One round button in the middle of a remote's face switches it on and off. I need it to drop in from behind during assembly and stay there with no fastener.

Heights in mm from the remote's back, on the button's axis:
- Face: a wall from z 26 to z 27.5, with a hole 10.1 across.
- Switch on the circuit board: plunger 2.0 across, its top at z 18.7. It closes after 0.25 of travel at 1.6 N.

The button must never hold the switch down by itself, even with the parts at the edge of their tolerances. A thumb should find it without looking, so it should stand clearly above the face. Nothing else comes within 7 mm of the axis between the board and the face. Expect bare thumbs and some drops. 200,000 a year.

A flange does the fastening. It is 11.7 mm across behind a 10.1 mm hole, so the button goes in from behind and cannot come out at the front. The flange's top is at z 25.7, 0.3 mm below the wall. That play keeps the wall from pressing the button onto its switch.

The cap is 9.7 mm across, with 0.2 mm all round in the hole, and domed to z 30.3. It stands 2.8 mm above the face, where a thumb finds it.

The switch is far below, so a slim stem, 2.0 mm across at its root and 1.7 at its tip, runs down the middle to z 18.7. Round it the cap is hollow with a wall of about 1.2 mm, which keeps the rest of the dome from sinking. Over the stem a sink mark is likely: the solid root is 2.0 mm thick under 1.4 mm of dome, where about 60% of the wall, 0.8 mm, is the usual limit. Before the mould is cut, the stem must become a cross of two ribs 0.8 mm thick, as wide across as now.

ABS, injection moulded and parted under the flange. A hard push ends on the switch itself, as nothing else stops the button.

CAD program (CadQuery, mm):

```python
"""Centre button."""

import math

import cadquery as cq

PAD_WALL = 1.5
PAD_FACE_Z = 27.5
PAD_BOARD_Z, PAD_BOARD_T = 15.0, 1.2
PAD_BOARD_TOP_Z = PAD_BOARD_Z + PAD_BOARD_T
CENTRE_D = 9.7
CENTRE_TOP_Z = 30.3
CENTRE_FLANGE_D = 11.7
KEY_SWITCH_H = 2.5
BUTTON_PLAY = 0.3  # it keeps a button from holding its switch down
KEY_STEM_Z = PAD_BOARD_TOP_Z + KEY_SWITCH_H
CENTRE_FLANGE_Z = PAD_FACE_Z - PAD_WALL - BUTTON_PLAY - 1


def crown_radius(radius, rise):
    """Radius of the sphere whose cap is this wide and high."""
    return (radius**2 + rise**2) / (2 * rise)


r, flange, shoulder = CENTRE_D / 2, CENTRE_FLANGE_Z, PAD_FACE_Z + 0.8
crown = crown_radius(r - 0.04, CENTRE_TOP_Z - shoulder)
half_angle = math.asin((r - 0.04) / crown) / 2
crown_mid = (crown * math.sin(half_angle), CENTRE_TOP_Z - crown * (1 - math.cos(half_angle)))

result = (
    cq.Workplane("XZ")
    .polyline([
        (0, KEY_STEM_Z), (0.85, KEY_STEM_Z), (1.0, CENTRE_TOP_Z - 1.4), (2.4, CENTRE_TOP_Z - 1.7), (r - 1.25, shoulder - 0.5),
        (r - 1.2, flange), (CENTRE_FLANGE_D / 2, flange), (CENTRE_FLANGE_D / 2 - 0.02, flange + 1), (r, flange + 1), (r - 0.04, shoulder),
    ])
    .threePointArc(crown_mid, (0, CENTRE_TOP_Z))
    .close()
    .revolve(360, (0, 0, 0), (0, 1, 0))
)
```
